The cap closes the top of a drone motor's rotor and drives the propeller: 0.15 N m, 8.5 N of lift. Heights are from the motor's mounting face.

- Steel ring: bore 25, outside 27.6 mm, top at z = 20.5, to be bonded on.
- In the ring: 14 magnets, evenly spaced, 21 degrees wide, 1.2 mm thick, tops at z = 19. They need spacing.
- Stator: 22 mm across up to z = 19; coils 20.2 mm across up to 20.7.
- Upper bearing's washer: top at z = 21.5, 4.2 mm across.
- Shaft: 3.01 mm up to z = 24, then 2.98 mm to its end at 28.5, the last 0.8 mm tapering to 2.38 mm.
- Propeller: seats at z = 24. Hub 11 mm across, 8 high; socket 7.05 mm with flats 5.55 apart, 6.7 deep; 5.3 mm hole above.
- Nut: right-hand M5, threaded 7.8 mm deep, clamping with 700 N.

Hot air must escape upward. Make 60,000 a year.

One piece has to centre ring, shaft and propeller and also carry a small thread, so I turn it from 7075-T6 bar and mill the rest.

A 24.96 mm spigot enters the steel ring with 0.04 mm for adhesive. Fourteen seats milled into its lower 1.5 mm leave teeth that space the magnets. The inside is 23 mm across and clears the stator by 0.5 mm.

Five scallops open the top for air. The spokes between them are 2 mm thick and 3.5 mm wide at the narrowest. The cuts stop at z = 20.3, so the spigot stays a closed ring.

The propeller sits on an 11 mm face, round a 7 mm neck with flats 5.5 mm apart. The flats take the torque, so the nut only clamps. Above the neck a 3.9 mm relief ends the M5 thread; 700 N there makes 59 MPa. The shaft's hole stops at 28.5 mm, below the relief, which therefore stays solid.

CAD program (build123d, mm):

```python
"""Bell cap."""

import math
from build123d import *

STATOR_D = 22
STATOR_L = 12
STATOR_Z = 7
AIR_GAP, MAGNET_T, MAGNET_ARC, POLES = 0.3, 1.2, 21, 14
COMB_H, COMB_PLAY = 1.5, 0.4  # teeth on the cap's spigot space the magnets; play in degrees
BOND = 0.04  # play for the adhesive, on the diameter
BELL_D = 27.6
BELL_TOP = 20.5
BELL_BORE = STATOR_D + 2 * (AIR_GAP + MAGNET_T)
RING_BORE = 23
CAP_UNDER, CAP_TOP, CAP_TOP_D, CAP_LAND = 21.5, 23.5, 23, 0.8
SPOKES, SCALLOP_X, SCALLOP_D, SCALLOP_Z = 5, 11.5, 10, 20.3
SEAT_Z, SEAT_D = 24, 11
NECK_D, NECK_FLATS, NECK_L = 7, 5.5, 6.5
STEM_M = 5
STEM_TOP = 38.5
RELIEF_D = 3.9
RELIEF_W = 1.5
SHAFT_D = 3
SHAFT_TOP = 28.5
UNREAMED_D = 2.9
UNREAMED_L = 0.55
LEAD_IN = 0.3
CAP_Z = STATOR_Z + STATOR_L  # the magnets' seats in the cap's spigot
COMB_Z = CAP_Z - COMB_H
ON_FLOOR = (Align.CENTER, Align.CENTER, Align.MIN)


def polar(radius, degrees):
    return radius * math.cos(math.radians(degrees)), radius * math.sin(math.radians(degrees))


def pair(x, y):
    return [(x, y), (x, -y)]


def turned(profile):
    """A body of revolution about z, from the corners (radius, z) of its half section."""
    with BuildPart() as body:
        with BuildSketch(Plane.XZ):
            Polygon(*profile, align=None)
        revolve(axis=Axis.Z)
    return body.part


r, spigot, inside, c = BELL_D / 2, (BELL_BORE - BOND) / 2, RING_BORE / 2, LEAD_IN
neck_top, stem, hole, reamed = SEAT_Z + NECK_L, STEM_M / 2, SHAFT_D / 2, SHAFT_TOP - UNREAMED_L
with BuildPart() as cap:
    add(turned([(hole + c, CAP_UNDER), (inside, CAP_UNDER), (inside, COMB_Z), (spigot - c, COMB_Z), (spigot, COMB_Z + c), (spigot, BELL_TOP),
                (r, BELL_TOP), (r, BELL_TOP + CAP_LAND), (CAP_TOP_D / 2, CAP_TOP), (SEAT_D / 2, CAP_TOP), (SEAT_D / 2, SEAT_Z), (NECK_D / 2, SEAT_Z),
                (NECK_D / 2, neck_top - c), (NECK_D / 2 - c, neck_top), (RELIEF_D / 2, neck_top), (RELIEF_D / 2, neck_top + RELIEF_W), (stem, neck_top + RELIEF_W),
                (stem, STEM_TOP - 2 * c), (stem - 2 * c, STEM_TOP), (0, STEM_TOP), (0, SHAFT_TOP), (UNREAMED_D / 2, SHAFT_TOP), (UNREAMED_D / 2, reamed),
                (hole, reamed), (hole, CAP_UNDER + c)]))
    with BuildSketch(Plane.XY.offset(SCALLOP_Z)):  # cooling scallops between the spokes
        with PolarLocations(SCALLOP_X + SCALLOP_D / 2, SPOKES, 180 / SPOKES):
            SlotOverall(2 * SCALLOP_D, SCALLOP_D)
    extrude(amount=SEAT_Z - SCALLOP_Z, mode=Mode.SUBTRACT)
    with BuildSketch(Plane.XY.offset(COMB_Z)):  # a seat for each magnet
        flank = (MAGNET_ARC + COMB_PLAY) / 2
        with PolarLocations(0, POLES):
            Polygon(*pair(*polar(inside - 1, flank)), *pair(*polar(r, -flank)), align=None)
    extrude(amount=COMB_H, mode=Mode.SUBTRACT)
    with Locations(*[(x, 0, SEAT_Z) for x in ((NECK_FLATS + NECK_D) / 2, -(NECK_FLATS + NECK_D) / 2)]):  # the flats that drive the propeller
        Box(NECK_D, NECK_D, NECK_L, align=ON_FLOOR, mode=Mode.SUBTRACT)

result = cap.part
```
